Thin insulated leads at up to 150 V pass from drilled holes into a shallow wiring channel in an aluminium frame. Where they turn, the rim of the hole could cut the insulation. This part protects them.

- Hole: 4.1 mm across, through a wall 0.8 mm thick, opening square into the channel's ceiling.
- The part may not stand out into the channel, which is only 1.5 mm high at four of the holes. Above the same four, a metal drive unit slides in later, 0.25 mm clear of the wall.
- Leads: one twisted pair in four holes, two pairs in the fifth. Keep at least 2.7 mm clear.
- The leads are threaded through after it is fitted, and do not move in use.
- Vacuum to 10⁻⁶ mbar, baked at 80 °C.
- Quantity: 250 a year.

A short rubber sleeve inside the hole is enough, because the leads are still once fitted. They turn over a soft edge, which holds them 0.5 mm away from the metal rim.

The outside is 4 mm, an easy fit in the 4.1 mm hole with room for a film of glue. The bore of 3 mm passes two pairs. At 0.8 mm long the sleeve is as long as the wall is thick: it covers the rims on both sides and stands out at neither, so the drive units clear it. It has no flange, which would take height from the channel.

Fluoroelastomer stands the bake and gives off little gas after washing and a vacuum bake of its own. The shape is a slice of tube, knife-cut from stock, so no mould is needed.

CAD program (CadQuery, mm):

```python
"""Edge grommet."""

import cadquery as cq

GROMMET_D, GROMMET_BORE, GROMMET_H = 4, 3, 0.8  # lines each of the five holes into the channel

result = (
    cq.Workplane("XY")
    .circle(GROMMET_D / 2)
    .circle(GROMMET_BORE / 2)
    .extrude(-GROMMET_H)
)
```
